Join an arm's forearm to its elbow servo. All sizes are from the elbow's axis, which runs left to right.

The servo's case is 33.8 mm wide. With its driven horn and its idler it measures 37.8. Both are 22 mm discs with four M3 threads on a 15 mm circle. The forearm is a 30 mm square aluminium tube with 2 mm walls, its outer corners rounded at 4 mm. Its centreline lies 36 mm ahead of the axis and square to it, so that it can fold flat against the upper arm. It may be drilled.

The upper arm, 40 mm wide and 35 deep, ends 17 mm above the axis. The elbow opens 175 degrees from folded and must not touch it. Torque is 1.8 N m, 4 at peak. Weight counts, because the shoulder lifts it. One for each robot, 50 a year.

Both horn and idler should hold the forearm, or it would hang on one side only. That makes a fork, with the tube held across its closed end. In sheet it would need several pieces; milled from one 6061 block in three set-ups it is stiff and light.

The fork is 44 mm wide outside. Around the servo it opens to 38 mm, which leaves 3 mm cheeks and 0.2 mm of play over the horns. Around the tube it narrows to 30.2 mm, with 6.9 mm on each side and a 3 mm front wall. The cheeks are rounded at 14 mm about the axis, so they pass the upper arm's end with 3 mm to spare.

Two M4 screws cross fork and tube, 14 mm apart, and thread into the far cheek. At 4 N m each carries 4 / 0.014 = 286 N, shared by two tube walls: about 18 MPa of bearing pressure. The pocket's inner corners have 3.5 mm radii for the cutter.

The model, in CadQuery:

```python
"""Elbow yoke."""

import cadquery as cq

SIDES = (1, -1)
CLEAR = {2.5: 2.9, 3: 3.4, 4: 4.5, 5: 5.5, 6: 6.6, 8: 9}  # ISO 273 medium
FOREARM_AHEAD = 36
FORE_W = 30
YOKE_W, YOKE_R, YOKE_SCREW = 44, 14, 7
ELBOW_SERVO = (33.8, 28, 12, 34, 22, 15, 3)
PLAY = 0.2  # in all, over the servo's horns and of the forearm in its pocket
HORN_T = 2

YOKE_SCREWS = [(-FOREARM_AHEAD, s * YOKE_SCREW) for s in SIDES]
YOKE_FRONT, YOKE_T = -FOREARM_AHEAD - FORE_W / 2, (YOKE_W - ELBOW_SERVO[0] - PLAY) / 2 - HORN_T


def yoke_room():
    """For the forearm's tube and, behind it, the elbow servo."""
    room = cq.Workplane("XY")
    for width, y in ((FORE_W + PLAY, YOKE_FRONT), (YOKE_W - 2 * YOKE_T, YOKE_FRONT + FORE_W)):
        room = room.union(
            cq.Workplane("XY", origin=(0, y, 0))
            .box(width, FORE_W + 14, 2 * YOKE_R, centered=(True, False, True))
            .edges("|Z")
            .fillet(3.5)
        )
    return room


yoke = (
    cq.Workplane("XY", origin=(0, YOKE_FRONT - YOKE_T, 0))
    .box(YOKE_W, YOKE_T - YOKE_FRONT, 2 * YOKE_R, centered=(True, False, True))
    .union(cq.Workplane("YZ").circle(YOKE_R).extrude(YOKE_W / 2, both=True))
    .cut(yoke_room())
    .cut(
        cq.Workplane("YZ")
        .polarArray(ELBOW_SERVO[5] / 2, 45, 360, 4)
        .circle(CLEAR[3] / 2)
        .extrude(YOKE_W / 2, both=True)
    )
    .cut(cq.Workplane("YZ").pushPoints(YOKE_SCREWS).circle(CLEAR[4] / 2).extrude(-YOKE_W / 2))
    .cut(cq.Workplane("YZ").pushPoints(YOKE_SCREWS).circle(4 / 2).extrude(YOKE_W / 2))
)

result = yoke
```
